A spa robot's left gear case is open on its outer side, next to the wheel. This part closes it, 20,000 times a year, in sandy water. Datum: the wheel's axis, y to the rear, z up; x outward from the case's rim, which spans y -154.5 to 19.5 and z -43.5 to 23.

- Drive shaft, 10 across, at (-30, 0). It runs in this part with up to 26 N sideways, at 112 rpm. Its pinion begins at x = 5.5.
- Roller hub, 17 across, turning at (-130, -19).
- Fixed wheel stub, 16 across, at (0, 0).
- Idler pins, 3 across, at (-47.2, -12), (-75, -15.5), (-102.5, -20.5), standing out to x = 1.
- 2.9 screws into the case at (-110, -1.5), (-111.5, -38.5), (-64, -32); through the case into the hull at (-56, 7.5), (-14, 16), (13, 6).
- The wheel's inner face is at x = 5.5, but its hub, 21 across, reaches in to x = 2.5 round the stub. The wheel's ring of teeth, 80 across, is open toward this part and needs shielding from grit. The floor is at z = -50.

The cover does three jobs: lid, bearing and grit shield. ABS, moulded, 2 thick, with nearly the case's outline.

The drive shaft gets a collar, which makes its bearing 5.2 long. With 26 N on 10 × 5.2 that is 0.5 MPa, low enough for a plain bearing in water, with 0.3 of play for sand. The collar ends 0.3 short of the wheel's face, so the pinion just clears it.

Round the wheel's axis the plate spreads into a shallow dish of 47 radius, whose brim rises to 0.7 from the wheel. It covers the mouth of the toothed ring all round and stays 3 off the floor. The idler pins end in blind holes 1.1 deep, so they are held at both ends and stay shut in. The heads of the three cover screws are sunk by 0.8.

CAD program (CadQuery, mm):

```python
"""Left gear cover, drawn as the right one and mirrored.

x runs from the robot's middle and z from the floor: the wheel's axis is at z = 50, the case's rim at x = -90.5, and outward is -x.
"""

import math
import cadquery as cq

WHEEL_AT = (0, 50)
ROLLER_AT = (-130, 31)
DRIVE_AT = (-30, 50)
DRAFT = 0.8
CLEAR_D = 3.3
CASE_BOSSES = [(-56, 57.5), (-14, 66), (13, 56)]
COVER_X = 90.5
PLATE_T = 2
WHEEL_X = 96
STUB_D = 16
PLAY = 0.3
MODULE = 1
SHAFT_TEETH = 14
IDLER_TEETH = 28
ROLLER_TEETH = 27
MIDDLE_IDLER = (-75, 34.5)
GUARD_R = 47
CASE_NOTCH = [(-103.5, 6.5, 1), (-102.5, 11.5, 1.5), (-97, 11.5, 1.5), (-96, 6.5, 1)]
COVER_SHAPE = [(-154.5, 55.5, 24.3), (-154.5, 6.5, 24.3), *CASE_NOTCH, (-79, 6.5, 6), (-62, 14, 10), (19.5, 42, 6), (19.5, 61, 5), (-14, 73, 6), (-59, 62.8, 4), (-67, 55.5, 4)]
CASE_SCREWS, SCREW_WELL = [(-110, 48.5), (-111.5, 11.5), (-64, 18)], 0.8
SHAFT_D = 10
IDLER_PIN_D = 3
ROLLER_HUB_D = 17


def outline(corners, x, inset=0.0):
    """A wire at x through the rounded (y, z, radius) corners, counterclockwise, moved inward by inset."""
    points = [complex(y, z) for y, z, _ in corners]
    inward = [(b - a) / abs(b - a) * 1j for a, b in zip(points, points[1:] + points[:1])]
    bends = []
    for k, (p, corner) in enumerate(zip(points, corners)):
        n1, n2 = inward[k - 1], inward[k]
        across = n1.conjugate() * n2
        radius = math.copysign(corner[2], across.imag)
        centre = p + radius * (n1 + n2) / (1 + across.real)
        bend = [centre - (radius - inset) * n / abs(n) for n in (n1, n1 + n2, n2)]
        bends.append([(q.real, q.imag) for q in bend])
    wire = cq.Workplane("YZ", origin=(x, 0, 0)).moveTo(*bends[0][0]).threePointArc(*bends[0][1:])
    for start, middle, end in bends[1:]:
        wire = wire.lineTo(*start).threePointArc(middle, end)
    return wire.close().val()


def prism(corners, x0, x1, draft=DRAFT, inset=0.0):
    """The outline at x0, drawn to x1 with draft."""
    base = outline(corners, x0, inset)
    top = outline(corners, x1, inset + abs(x1 - x0) * math.tan(math.radians(draft)))
    return cq.Workplane(obj=cq.Solid.makeLoft([base, top], True))


def turned(points, where):
    """An (x, r) outline, revolved about the line along x through where."""
    return cq.Workplane("XY", origin=(0, *where)).polyline(points).close().revolve(360, (0, 0, 0), (1, 0, 0))


def peg(d, x0, x1, where, draft=DRAFT):
    """A round boss or core pin, d across at x0, that tapers toward x1."""
    tip = d / 2 - abs(x1 - x0) * math.tan(math.radians(draft))
    return turned([(x0, 0), (x0, d / 2), (x1, tip), (x1, 0)], where)


def polar(radius, angle, centre=(0, 0)):
    return centre[0] + radius * math.cos(math.radians(angle)), centre[1] + radius * math.sin(math.radians(angle))


def between(a, b, reach_a, reach_b):
    """The lower of the two places that lie so far from a and from b."""
    span = math.dist(a, b)
    swing = math.degrees(math.acos((reach_a**2 + span**2 - reach_b**2) / (2 * reach_a * span)))
    return polar(reach_a, math.degrees(math.atan2(b[1] - a[1], b[0] - a[0])) + swing, a)


def gear_train():
    """Place of each gear from the drive shaft to the roller."""
    counts = [SHAFT_TEETH, IDLER_TEETH, IDLER_TEETH, IDLER_TEETH, ROLLER_TEETH]
    reach = [MODULE * (a + b) / 2 for a, b in zip(counts, counts[1:])]
    return [DRIVE_AT, between(DRIVE_AT, MIDDLE_IDLER, *reach[:2]), MIDDLE_IDLER, between(MIDDLE_IDLER, ROLLER_AT, *reach[2:]), ROLLER_AT]


def make_gear_cover():
    face, brim = COVER_X + PLATE_T, WHEEL_X - 0.7
    cover = prism(COVER_SHAPE, COVER_X, face, inset=0.1)
    # a dished guard closes the wheel's ring of teeth
    cover = cover.union(turned([(COVER_X, 0), (COVER_X, GUARD_R - 4.5), (brim - 0.8, GUARD_R), (brim, GUARD_R), (brim, 0)], WHEEL_AT))
    cover = cover.union(prism(COVER_SHAPE, COVER_X, brim, inset=0.1).intersect(peg(2 * GUARD_R, COVER_X, brim, WHEEL_AT, 0)))
    cover = cover.cut(turned([(face, 0), (face, GUARD_R - 5), (brim, GUARD_R - 2.2), (brim, 0)], WHEEL_AT))
    cover = cover.union(peg(SHAFT_D + 4.6, face, WHEEL_X - 0.3, DRIVE_AT))
    holes = [(SHAFT_D + PLAY, DRIVE_AT), (ROLLER_HUB_D + PLAY, ROLLER_AT), (STUB_D + 0.4, WHEEL_AT), *((CLEAR_D, where) for where in CASE_SCREWS + CASE_BOSSES)]
    for d, where in holes:
        cover = cover.cut(peg(d, COVER_X, WHEEL_X, where, -0.5))
    for where in CASE_SCREWS:
        cover = cover.cut(peg(6.2, face - SCREW_WELL, face + 1, where, -3))
    for where in gear_train()[1:4]:
        cover = cover.cut(peg(IDLER_PIN_D + 0.04, COVER_X, COVER_X + 1.1, where, 0))
    return cover


def make_gear_cover_left():
    return make_gear_cover().mirror("YZ")


result = make_gear_cover_left()
```
